A handcuff's toothed bow turns on this piece, which also ties the ends of the two arms together. Datum: midway between the arms, on the pivot axis.
- Arms: 2 mm plates with inner faces 4.2 mm apart, which this piece must maintain. Each has a 3.6 mm hole with a 90 degree countersink, 4.8 mm wide at the outer face.
- Bow: 4 mm thick, bore 5.0 mm. It must turn freely all round.
- Loads: 1,125 N across the axis; up to 3.6 kN along it when someone pries the arms apart.
- It may stand out 1.9 mm from each outer face.
- It is closed with the plated bow and arms in place, and must not come undone.
- 200,000 a year.

Prying is the hard case. On a 3.6 mm shank 3.6 kN makes 354 MPa, close to what headed C10C will bear, so samples must prove it. The cross load is mild: 55 MPa over two sections.

I head the piece from wire as a stud with a journal between two shoulders. The journal is 4.84 mm across, giving the bow 0.16 mm of play, and 4.2 mm long. Its shoulders stop the arms from clamping the 4 mm bow when the ends are closed.

Each end is spun outward until it fills the countersink, 0.6 mm deep, and finishes as a dome of 5.6 × 1 mm. The cone puts metal under the dome where a pull would otherwise shear off a thin cap. C10C is soft enough to be spun without cracking. Nickel covers the outside.

The part in OpenSCAD (millimetres):

```openscad
// Pivot rivet.

$fn = 96;

PLATE_T = 2;
GAP = 4.2;
FACE = GAP / 2 + PLATE_T;
HEAD_H = 1;
HEAD_RIM = 0.2;
PIVOT_HEAD = 5.6;
PIVOT_D = 3.6;
PIVOT_BORE = 5;
PLAY = 0.16;
SINK_D = 4.8;  // a 90 degree countersink under each dome: the head that fills it holds when the arms are prised apart

sink_h = (SINK_D - PIVOT_D) / 2;

// As set: it fills its holes and has a low dome on each plate.
module half_profile(shank, head) {
    rise = HEAD_H - HEAD_RIM;
    dome_r = (pow(head / 2, 2) + pow(rise, 2)) / (2 * rise);
    dome_angle = asin(head / 2 / dome_r);
    steps = 16;
    journal_r = (PIVOT_BORE - PLAY) / 2;

    polygon(concat(
        [
            [0, 0],
            [journal_r, 0],
            [journal_r, GAP / 2],  // the journal's shoulders keep the arms off the bow
            [shank / 2, GAP / 2],
            [shank / 2, FACE - sink_h],
            [SINK_D / 2, FACE],
            [head / 2, FACE],
        ],
        [
            for (i = [steps:-1:0])
                let (a = dome_angle * i / steps)
                [dome_r * sin(a), FACE + HEAD_H - dome_r * (1 - cos(a))]
        ]
    ));
}

rotate_extrude() {
    half_profile(PIVOT_D, PIVOT_HEAD);
    mirror([0, 1]) half_profile(PIVOT_D, PIVOT_HEAD);
}
```
